- 600 a year, for a drone whose six arms come off by hand. This is the body's half of the joint.
- Datum: z = 0 at the middle of the joint's collar, on the arm's axis; z points outward.
- It sits in a plastic stub, 40 mm outside and 36 mm inside, which ends at z = -3.7. The stub has four 2.7 mm holes at z = -14, 90° apart.
- The arm's nose, 29.96 mm across, reaches in to z = -19, and its flange stops at z = 1. A 3.05 mm slot in the nose, midway between two of the stub's holes, must find its key at z = -6.5. An O-ring round the nose, 30.6 mm across before it is squeezed, seals in the bore at z = -2.
- The collar has an M40 x 0.75 thread from z = -3.5 to 0.6.
- A disc 29.9 mm across and 3 mm thick holds the connector; its inner face lies at z = -22.5.
- Loads: 11 N m of bending when the aircraft is lifted by one arm; 2 N m of twist as the collar is tightened.
- Outdoors, dusty, often refitted.

Bending decides the length. The nose bears over about 19 mm, so 11 N m becomes a couple of roughly 600 N, which a plastic stub can't take on its edge. I turn the socket from 6061 tube.

The body is 35.9 mm across, which leaves a glue line in the stub. Its 40 mm head seats on the stub's end and carries the collar's thread. Thread and 30 mm bore are cut in one chucking, so the collar pulls the arm straight. The bore's mouth flares to 30.8 mm, which lets the O-ring in uncut. At the inner end a 1.5 mm lip narrows the bore to 27 mm and stops the connector's disc.

Four M2.5 threads at z = -14 back up the glue. Their screws must end inside the 2.95 mm wall, or they would bar the nose. A 3.02 mm hole takes a bonded 3 mm pin as the key: 2 N m at 15 mm radius is 133 N, or 19 MPa in shear. The pin goes in after the connector's disc, which can't pass it, and before the socket goes into the stub.

The part in CadQuery (millimetres):

```python
"""Arm socket."""

import math

import cadquery as cq

SEAT_PLAY = 0.02  # round a dowel or bearing that is set in retaining compound
BOND = 0.05  # glue line
LEAD = 0.3  # lead-in chamfer
SKIN = 2
STUB_D = 40
COLLAR_W = 7
COLLAR_GAP = 0.2
ROOT_THREAD_D = 40  # M40 x 0.75
ROOT_FACE = 1
ROOT_BORE = 30
ROOT_KEY, ROOT_KEY_Z = (3, 6), -6.5  # a radial pin, which finds its slot before plug and thread meet
SOCKET_L = 24
SOCKET_LIP = 1.5
ROOT_SCREW_X = 14


def facing(point, direction):
    return cq.Plane(origin=point, normal=direction)


def drill(part, places, diameter, depth):
    """Holes that run down from each place."""
    for place in places:
        part = part.cut(cq.Workplane(place).circle(diameter / 2).extrude(-depth))
    return part


SHELL_END = COLLAR_W / 2 + COLLAR_GAP


def root_screws(z, angles=(45, 135, 225, 315)):
    """Places of the radial screws round the z axis, on the skin."""
    directions = [(math.cos(math.radians(angle)), math.sin(math.radians(angle))) for angle in angles]
    return [facing((STUB_D / 2 * x, STUB_D / 2 * y, z), (x, y, 0)) for x, y in directions]


ROOT_D = STUB_D - 2 * SKIN - 2 * BOND


def socket_section():
    bore, body, head, neck, seat = ROOT_BORE / 2, ROOT_D / 2, ROOT_THREAD_D / 2, BOND - SHELL_END, SOCKET_LIP - SOCKET_L
    return cq.Workplane("XZ").polyline([
        (bore - SOCKET_LIP, -SOCKET_L), (body - LEAD, -SOCKET_L), (body, LEAD - SOCKET_L), (body, neck), (head, neck), (head, ROOT_FACE - 0.5),
        (head - 0.5, ROOT_FACE), (bore + 0.4, ROOT_FACE), (bore, ROOT_FACE - 1), (bore, seat), (bore - SOCKET_LIP, seat),
    ]).close()


KEY_HOLE = facing((ROOT_D / 2, 0, ROOT_KEY_Z), (1, 0, 0))

socket = socket_section().revolve(360, (0, 0, 0), (0, 1, 0))
socket = drill(socket, root_screws(-ROOT_SCREW_X), 2.5, STUB_D / 4)
socket = drill(socket, [KEY_HOLE], ROOT_KEY[0] + SEAT_PLAY, ROOT_KEY[1])

result = socket
```
